This part carries a drive gearmotor of a robotic mower in the side wall of its sealed body and keeps water out round the shaft; 3,000 are needed a year. Measured outward from the wall's landing face, a square frame 54.6 mm inside and 61 mm outside with a soft gasket within it, the gearmotor's front face stands at 18.2 mm and the wheel's hub begins at 31.7 mm; the wall has a 46.1 mm hole and four M4 screw holes on a 58 mm circle, and the gearmotor is 42 mm across with a 25 × 2 mm pilot, four M4 threads on a 35 mm circle turned 45 degrees from the wall's, a 1 mm face gasket to be squeezed to 0.8 mm, and a 12 mm shaft that takes a 22 × 7 mm seal. The wheel loads it with up to 240 N at 54 mm, knocks included, and with 9 Nm of drive torque.

Everything here but the screw holes shares one axis, so I turn it from 6061-T6: a stepped cup with the motor inside and the seal in its nose.

A 45.9 mm spigot, 5 mm long, centres the cup in the wall. The 68 mm flange reaches past the gasket on to the hard frame, so the wheel's position doesn't depend on rubber. The wheel's moment is 240 × 54 = 13 Nm, which the four screws, 41 mm apart in pairs, take with about 160 N each; the flange is 5 mm thick.

The cup is 48 mm outside and 42.4 mm inside. Its 5 mm end wall takes the motor's screws from outside. The motor's pilot lands on a step in the bore 20.2 mm from the frame, and since the pilot is 2 mm high, the motor's face stops at 18.2 mm and squeezes its gasket to exactly 0.8 mm. The nose is 27 mm across, which leaves the screw heads room, and ends at 30 mm, 1.7 mm short of the hub.

The model, in CadQuery:

```python
"""Wheel support. The gearmotor's pilot seats on the step in the bore, which sets the squeeze of its gasket."""

import cadquery as cq

RING_GASKET_SET = 0.8
MOTOR_D = 42
MOTOR_PCD = 35
MOTOR_PILOT = 25
MOTOR_PILOT_H = 2
PAD_PCD = 58
SUPPORT_D, SUPPORT_CUP_D, SUPPORT_NOSE_D, SUPPORT_DEPTH, SUPPORT_L, PLATE_T = 68, 48, 27, 19, 30, 5
SUPPORT_SPIGOT = (46, 5)
SEAL = (12, 22, 7)

flange, cup, nose, face = SUPPORT_D / 2, SUPPORT_CUP_D / 2, SUPPORT_NOSE_D / 2, SUPPORT_DEPTH + PLATE_T
bore, pilot, seal, lip, step = MOTOR_D / 2 + 0.2, MOTOR_PILOT / 2, SEAL[1] / 2, SUPPORT_L - SEAL[2], SUPPORT_DEPTH + MOTOR_PILOT_H - RING_GASKET_SET
spigot, end = SUPPORT_SPIGOT[0] / 2 - 0.05, -SUPPORT_SPIGOT[1]

support = (
    cq.Workplane("XZ")
    .polyline([
        (bore + 0.5, end), (spigot - 0.5, end), (spigot, end + 0.5), (spigot, 0),
        (flange, 0), (flange, PLATE_T - 0.5), (flange - 0.5, PLATE_T),
        (cup, PLATE_T), (cup, face - 0.5), (cup - 0.5, face),
        (nose, face), (nose, SUPPORT_L - 0.5), (nose - 0.5, SUPPORT_L),
        (seal + 0.5, SUPPORT_L), (seal, SUPPORT_L - 0.5), (seal, lip), (9, lip), (9, step),
        (pilot, step), (pilot, SUPPORT_DEPTH + 0.3), (pilot + 0.3, SUPPORT_DEPTH),
        (bore, SUPPORT_DEPTH), (bore, end + 0.5),
    ])
    .close()
    .revolve(360, (0, 0), (0, 1))
)
support = (
    support
    .copyWorkplane(cq.Workplane("XY", origin=(0, 0, PLATE_T)))
    .polarArray(PAD_PCD / 2, 45, 360, 4)
    .hole(4.5, PLATE_T + 0.1)
    .copyWorkplane(cq.Workplane("XY", origin=(0, 0, face)))
    .polarArray(MOTOR_PCD / 2, 0, 360, 4)
    .hole(4.5, PLATE_T + 0.1)
)

result = support
```
